Needed: the middle shaft of a two-stage gear train in an indexing table, 600 a year. Measure from the outer face of its ball bearing.

- 0 to 12: ball bearing, 20 bore
- 12 to 42: hub of a driven gear wheel, 22 bore, 6 mm key; it must come off by hand in service
- 69 to 93: a cam's gear wheel, module 2, 60 teeth, its axis 81 away
- 97 to 98: hardened thrust washer, 15 bore, 28 outside
- 98.5 to 114.5: needle bearing, whose needles roll on a 15 mm journal

The shaft goes in from the ball bearing's side, needle journal first, so everything beyond the driven wheel must get through a 54 mm opening. The motor's brake can put 53 N m into it. It runs in oil at about 200 rpm.

The 81 mm centre distance with 60 teeth of module 2 leaves 21 teeth for the pinion. It is hobbed into the shaft, which avoids a second key. It is 46 mm across the tips, so it passes the 54 mm opening, and 26 wide, 1 mm more than its wheel at each side.

Teeth and the needle journal both need a hard skin, so the shaft is 16MnCr5, turned from bar, case hardened and ground on its seats.

Diameters step up from both ends to 28 beside the pinion: 20 for the ball bearing, 22 for the wheel, 15 for the needles. The wheel's seat is 0.015 under its bore, so the wheel slides off by hand. The shoulder by the washer leaves 0.2 mm of end float. At the keyway, where 18.5 mm remain, 53 N m gives about 43 MPa in torsion.

CAD program (FreeCAD, mm):

```python
"""Countershaft. Its z runs from the ball bearing toward the needles; the ball bearing's outer face, the brief's datum, lies on z = -214."""

import math
import FreeCAD as App
import Part
from FreeCAD import Vector

PIP_D = 2.5
PIP_MOUTH = 5.3
PIP_DEPTH = 5
ROOT_R = 0.6  # a turned inside corner
KEYWAY_R = 0.381
RELIEF_L, RELIEF_DEPTH = 2.5, 0.3  # where a ground seat meets its shoulder
PUSH = 0.015
BEARING_PRESS = 0.01
FACE_X = -201
BULKHEAD_X = -160
BULKHEAD_T = 12
PINION_ROOM_X = -116
COUNTER_NEEDLES = (15, 21, 16, 21)
THRUST_T = 3
CAM_WHEEL_X = BULKHEAD_X + BULKHEAD_T + THRUST_T
CAM_MODULE = 2
CAM_PINION_TEETH = 21
CAM_WHEEL_W = 24
BACKLASH, HOB_TIP_R = 0.06, 0.38  # taken off each wheel's teeth; the hob's tip radius, in modules
COUNTER_HUB_L = 30
COUNTER_SEAT_D = 22
COUNTER_D = 28
COUNTER_KEY_L = 25
COVER_BEARING_X = FACE_X - 1  # the inner face of the ball bearing
END_FLOAT = 0.2
SMALL_BEARING = (20, 42, 12)
KEYS = {6: (6, 3.5, 2.8), 14: (9, 5.5, 3.8)}  # DIN 6885, by width: height, depth in the shaft, depth in the hub
FLIP = App.Rotation(Vector(1, 0, 0), 180)
AXIS = Vector(0, 0, 1)


def polar(radius, angle, z=0):
    return Vector(radius * math.cos(math.radians(angle)), radius * math.sin(math.radians(angle)), z)


def spline(points):
    curve = Part.BSplineCurve()
    curve.interpolate(points)
    return curve.toShape()


def outline(*points):
    """A closed profile of (radius, height), to be revolved. A third number rounds that corner."""
    corners = [Vector(point[0], 0, point[1]) for point in points]
    runs = []
    for k, (point, corner) in enumerate(zip(points, corners)):
        if len(point) == 3:
            radius = point[2]
            back = (corners[k - 1] - corner).normalize()
            ahead = (corners[(k + 1) % len(corners)] - corner).normalize()
            half = back.getAngle(ahead) / 2
            reach = radius / math.tan(half)
            middle = (back + ahead).normalize() * (radius / math.sin(half) - radius)
            runs.append([corner + back * reach, corner + middle, corner + ahead * reach])
        else:
            runs.append([corner])
    edges = []
    for k, run in enumerate(runs):
        if len(run) == 3:
            edges.append(Part.Arc(*run).toShape())
        edges.append(Part.makeLine(run[-1], runs[(k + 1) % len(runs)][0]))
    return Part.Face(Part.Wire(edges))


def relief_groove(r, z, way):
    """DIN 509 E, from a shoulder at z that way along a ground seat."""
    return [(r - RELIEF_DEPTH, z, ROOT_R), (r - RELIEF_DEPTH, z + way * RELIEF_L / 2), (r, z + way * RELIEF_L)]


def steps_line(start, *steps, edge=0.5, relieved=()):
    """The turned line of a shaft from start: each step is (diameter, to). Outer corners are chamfered and inner ones round; the relieved diameters end in a groove."""
    points, low = [], start
    sizes = [0, *(d for d, _ in steps), 0]
    for k, (d, high) in enumerate(steps):
        ends = []
        for z, way, other in ((low, 1, sizes[k]), (high, -1, sizes[k + 2])):
            if d > other + 2 * (edge + ROOT_R):
                ends.append([(d / 2 - edge, z), (d / 2, z + way * edge)])
            elif other > d + 2 * (edge + ROOT_R):
                ends.append(relief_groove(d / 2, z, way) if d in relieved else [(d / 2, z, ROOT_R)])
            else:  # a low step is a ramp
                ends.append([(d / 2, z + way * max(d - other, 0))])
        points += ends[0] + ends[1][::-1]
        low = high
    return points


def solid_of(line):
    """The profile between a turned line and its axis."""
    return outline((0, line[0][1]), *line, (0, line[-1][1]))


def centre_hole():
    """Down from z = 0, for the centres of lathe and grinder."""
    cone = (PIP_MOUTH - PIP_D) / 2 / math.tan(math.radians(30))
    profile = outline((0, 0), (PIP_MOUTH / 2, 0), (PIP_D / 2, -cone), (PIP_D / 2, -PIP_DEPTH), (0, -PIP_DEPTH - 0.3 * PIP_D))
    return profile.revolve(Vector(0, 0, 0), AXIS, 360)


def keyway(d, width, length, z):
    """The floor of a keyway on a shaft's +x side, the key's length along the shaft."""
    x, r, half = d / 2 - KEYS[width][1], width / 2, (length - width) / 2
    a, b = Vector(x, -r, z - half), Vector(x, -r, z + half)
    c, e = Vector(x, r, z + half), Vector(x, r, z - half)
    return Part.Face(Part.Wire([
        Part.makeLine(a, b),
        Part.Arc(b, Vector(x, 0, z + length / 2), c).toShape(),
        Part.makeLine(c, e),
        Part.Arc(e, Vector(x, 0, z - length / 2), a).toShape(),
    ]))


def milled_keyway(d, width, length, z):
    slot = keyway(d, width, length, z).extrude(Vector(KEYS[width][0], 0, 0))
    floor = d / 2 - KEYS[width][1]
    return slot.makeFillet(KEYWAY_R, [e for e in slot.Edges if abs(e.CenterOfMass.x - floor) < 0.01])


def tip_d(module, teeth):
    return module * (teeth + 2)


def tooth_gaps(module, teeth, z):
    """The gaps between involute teeth of 20 degrees as the hob rolls them, at height z, one tooth on the x axis."""
    pitch, nose, slope = module * teeth / 2, HOB_TIP_R * module, math.radians(20)
    half, sunk, top = (math.pi * module / 2 + BACKLASH) / 2, 1.25 * module - nose, pitch + 1.1 * module

    def rolled(aside, depth, normal):
        """Where that point of the hob's tooth cuts, as radius and angle."""
        x, y = depth / math.tan(normal), pitch - depth
        return math.hypot(x, y), math.degrees(math.atan2(x, y) - (x - aside) / pitch)

    land = half - sunk * math.tan(slope) - nose / math.cos(slope)
    root = [rolled(land + nose * math.cos(a), sunk + nose * math.sin(a), a) for a in map(math.radians, (90, 70, 50, 36, 26, 20))]
    low, high = sunk + nose * math.sin(slope), math.sin(slope) * (pitch * math.sin(slope) - math.sqrt(top**2 - (pitch * math.cos(slope)) ** 2))
    flank = [rolled(half - depth * math.tan(slope), depth, slope) for depth in (low + (high - low) * (k / 5) ** 0.7 for k in range(6))]
    gap = Part.Face(Part.Wire([
        spline([polar(r, -angle, z) for r, angle in root[::-1]] + [polar(r, angle, z) for r, angle in root]),
        spline([polar(r, angle, z) for r, angle in flank]),
        Part.Arc(polar(top, flank[-1][1], z), polar(top, 0, z), polar(top, -flank[-1][1], z)).toShape(),
        spline([polar(r, -angle, z) for r, angle in flank[::-1]]),
    ]))
    return [gap.rotated(Vector(0, 0, 0), AXIS, (180 + 360 * k) / teeth) for k in range(teeth)]


COUNTER_END_X = COVER_BEARING_X - SMALL_BEARING[2]
COUNTER_KEY_X = COVER_BEARING_X + COUNTER_HUB_L / 2 - 1
COUNTER_TIP_X = PINION_ROOM_X + COUNTER_NEEDLES[2] + 1
PINION_X = CAM_WHEEL_X - 1
PINION_W = CAM_WHEEL_W + 2
SMALL_SEAT_D = SMALL_BEARING[0] + BEARING_PRESS
COUNTER_GROUND = [SMALL_SEAT_D, COUNTER_SEAT_D - PUSH, COUNTER_NEEDLES[0]]
COUNTERSHAFT_LINE = steps_line(COUNTER_END_X, (SMALL_SEAT_D, COVER_BEARING_X), (COUNTER_SEAT_D - PUSH, COVER_BEARING_X + COUNTER_HUB_L), (COUNTER_D, PINION_X),
                               (tip_d(CAM_MODULE, CAM_PINION_TEETH), PINION_X + PINION_W), (COUNTER_D, PINION_ROOM_X - 1 - END_FLOAT), (COUNTER_NEEDLES[0], COUNTER_TIP_X), relieved=COUNTER_GROUND)

shaft = solid_of(COUNTERSHAFT_LINE).revolve(Vector(0, 0, 0), AXIS, 360)
shaft = shaft.rotated(Vector(0, 0, 0), AXIS, 180)  # the seam falls in a tooth gap, clear of the keyway
shaft = shaft.cut([gap.extrude(Vector(0, 0, PINION_W)) for gap in tooth_gaps(CAM_MODULE, CAM_PINION_TEETH, PINION_X)])
shaft = shaft.cut(milled_keyway(COUNTER_SEAT_D, 6, COUNTER_KEY_L, COUNTER_KEY_X))
for place in (App.Placement(Vector(0, 0, COUNTER_END_X), FLIP), App.Placement(Vector(0, 0, COUNTER_TIP_X), App.Rotation())):
    shaft = shaft.cut(centre_hole().transformed(place.toMatrix()))

result = shaft
Part.show(result)
```
